This cover forms the operator's front and half the roof of a lifter's dusty-shop switchgear housing; 200 a year. Measure x from mid-width, positive to the left as the operator faces the cover, h up from the lower edge, d forward from the central lifting plate's face, in mm.

Side plates stand 452 apart, ending at d 173 and h 365. The floor between them has its top at h 10 and ends at d 171 in a lip turned down. Their M4 screws enter at h 353, d 41 and 144, and at d 161, h 37 and 285. At h 290 the front carries a gauge (opening 64, three M3 on radius 37.5) at x 0, 22 mm devices at x ±85 and 36 square displays at x ±150. The main switch (opening 46, M4 on a 48 square) is at x -60, h 195, an M20 gland at x 175, h 185, and an M4 earth stud at x 125, h 85. The roof's mains inlet (opening 50, M4 on a 60 square) is at x 168, d 75.

At 200 a year the many cut-outs suit a laser and the shape a press brake, so no tool is needed. I use 1.5 mm DC01, which folds cleanly.

Front and roof are one folded sheet. Flanges 22 mm wide run along both sides, and a 16 mm flange faces the lifting plate. All of them stand 2 mm clear of their neighbours. That gap takes foam tape, which keeps dust out and absorbs the distortion of a welded frame. A flange drawn up metal to metal would leave leaks wherever the plates are not true.

Tape on the flanges alone would let dust in at the lower edge: the side flanges end 5 mm above the floor, which leaves a 5 mm square hole at each lower corner, and the front hangs 0.5 mm before the floor's lip. I therefore have a foam strip 20 wide, 6 thick and 452 long stuck on top of the coated floor, its front edge at d 173. The front squeezes it by 1.5 mm and the flange ends by 1 mm. The cover is pushed on 2 mm high and then lowered, so that the flange ends don't drag the strip off.

Sheet this thin would hold only two turns of an M4 thread. The flanges, the inlet and the main switch therefore have 5.4 mm holes for clinch nuts, so their screws go in from outside with no one holding a nut. The flanges are cut back at the top corners to let the brake fold them, and the corners are then welded shut.

CAD program (CadQuery, mm):

```python
"""Panel cover. x is the brief's x; y is d + 17 and z is h + 335."""

import math
import cadquery as cq

SIDES = (-1, 1)
CLEAR = {3: 3.4, 4: 4.5, 6: 6.6, 8: 9, 10: 11}
CLINCH_HOLE = 5.4
BOX_X, BOX_Y, BOX_TOP, BOX_BOTTOM = 232, 190, 700, 335
SIDE_T = 6
INSIDE_X = BOX_X - SIDE_T
LUG_T = 10
LUG_Y = 12  # middle of the lifting plate, set toward the operator so that the lifter hangs within 1.5 degrees of level, empty and loaded
FLOOR_Z = 345
COVER_T = 1.5
FLANGE_W = 22
FLANGE_MITRE = 5
LUG_FLANGE = 16
SEAL_GAP = 2
COVER_X, FLANGE_BOTTOM = INSIDE_X - SEAL_GAP, FLOOR_Z + 5  # the side flanges end on a foam strip, 6 thick, that is stuck to the floor
ROOF_EDGE = LUG_Y + LUG_T / 2 + SEAL_GAP
COVER_SCREWS = [*[(LUG_Y + y, BOX_TOP - 12) for y in (46, 149)], *[(BOX_Y - 12, z) for z in (620, 372)]]  # y, z
INLET_AT, INLET_HOLES, INLET_BORE = (168, 92), 60, 50  # IEC 60309, 16 A, 3P+N+E
GLAND_HOLE = 20.5
# places on the face are x, z
GAUGE_AT, GAUGE_BORE, GAUGE_SCREW_R = (0, 625), 64, 37.5  # EN 837, size 63 with front flange
LAMP_AT, SOUNDER_AT, DEVICE_HOLE = (-85, 625), (85, 625), 22.5  # IEC 60947-5-1 holes
SENSOR_AT, SENSOR_CUT = [(150, 625), (-150, 625)], 36  # displays of the vacuum in the lifter's reservoir and in its suction cups
SWITCH_AT, SWITCH_BORE, SWITCH_HOLES = (-60, 530), 46, 48
PANEL_GLAND_AT = (175, 520)
PANEL_EARTH_AT = (125, 420)


def grid(a, b):
    """The corners of a rectangle about the origin."""
    return [(i * a / 2, j * b / 2) for i in SIDES for j in SIDES]


def polar(r, count, start=0):
    return [(r * math.cos(math.radians(start + 360 * k / count)), r * math.sin(math.radians(start + 360 * k / count))) for k in range(count)]


INLET_SCREWS = [(INLET_AT[0] + x, INLET_AT[1] + y) for x, y in grid(INLET_HOLES, INLET_HOLES)]
GAUGE_SCREWS = [(GAUGE_AT[0] + x, GAUGE_AT[1] + z) for x, z in polar(GAUGE_SCREW_R, 3, 90)]
SWITCH_SCREWS = [(SWITCH_AT[0] + x, SWITCH_AT[1] + z) for x, z in grid(SWITCH_HOLES, SWITCH_HOLES)]


def flange_section(workplane, top):
    """The section of a side flange, folded from a sheet whose outside is at top."""
    t, bend = COVER_T, 2 * COVER_T
    return (
        workplane.moveTo(COVER_X, top - FLANGE_W)
        .lineTo(COVER_X, top - bend)
        .tangentArcPoint((-bend, bend))
        .lineTo(COVER_X - 2 * bend, top)
        .lineTo(COVER_X - 2 * bend, top - t)
        .lineTo(COVER_X - bend, top - t)
        .tangentArcPoint((t, -t))
        .lineTo(COVER_X - t, top - FLANGE_W)
        .close()
    )


def cover():
    """Half the roof and one face, with a flange against the lifting plate and four that the side plates are screwed to."""
    t, bend, edge = COVER_T, 2 * COVER_T, ROOF_EDGE
    sheet = (
        cq.Workplane("YZ")
        .moveTo(BOX_Y, BOX_BOTTOM)
        .lineTo(BOX_Y, BOX_TOP - bend)
        .tangentArcPoint((-bend, bend))
        .lineTo(edge + bend, BOX_TOP)
        .tangentArcPoint((-bend, -bend))
        .lineTo(edge, BOX_TOP - LUG_FLANGE)
        .lineTo(edge + t, BOX_TOP - LUG_FLANGE)
        .lineTo(edge + t, BOX_TOP - bend)
        .tangentArcPoint((t, t))
        .lineTo(BOX_Y - bend, BOX_TOP - t)
        .tangentArcPoint((t, -t))
        .lineTo(BOX_Y - t, BOX_BOTTOM)
        .close()
        .extrude(COVER_X - bend, both=True)
    )
    roof = flange_section(cq.Workplane("XZ", origin=(0, edge + FLANGE_MITRE, 0)), BOX_TOP).extrude(-(BOX_Y - edge - 2 * FLANGE_MITRE))
    face = flange_section(cq.Workplane("XY", origin=(0, 0, FLANGE_BOTTOM)), BOX_Y).extrude(BOX_TOP - FLANGE_BOTTOM - FLANGE_MITRE)

    near, far = bend + 0.5, FLANGE_W + 3  # the corners are welded shut and dressed before coating; they are drawn as folded
    mitre = [(FLANGE_MITRE, near), (far + FLANGE_MITRE - near, far), (far, far + FLANGE_MITRE - near), (near, FLANGE_MITRE), (near, near)]
    gap = cq.Workplane("YZ").polyline([(BOX_Y - a, BOX_TOP - b) for a, b in mitre]).close().extrude(BOX_X)
    screws = cq.Workplane("YZ").pushPoints(COVER_SCREWS).circle(CLINCH_HOLE / 2).extrude(BOX_X)
    flanges = roof.union(face).cut(gap).cut(screws)
    return sheet.union(flanges).union(flanges.mirror("YZ"))


part = cover()

for points, d in (([INLET_AT], INLET_BORE), (INLET_SCREWS, CLINCH_HOLE)):
    part = part.cut(cq.Workplane("XY", origin=(0, 0, BOX_TOP)).pushPoints(points).circle(d / 2).extrude(-COVER_T))

for points, d in (([GAUGE_AT], GAUGE_BORE), ([SWITCH_AT], SWITCH_BORE), ([LAMP_AT, SOUNDER_AT], DEVICE_HOLE),
                  ([PANEL_GLAND_AT], GLAND_HOLE), ([PANEL_EARTH_AT], 4), (GAUGE_SCREWS, CLEAR[3]), (SWITCH_SCREWS, CLINCH_HOLE)):
    part = part.cut(cq.Workplane("XZ", origin=(0, BOX_Y, 0)).pushPoints(points).circle(d / 2).extrude(COVER_T))

part = part.cut(cq.Workplane("XZ", origin=(0, BOX_Y, 0)).pushPoints(SENSOR_AT).rect(SENSOR_CUT, SENSOR_CUT).extrude(COVER_T))

result = part
```
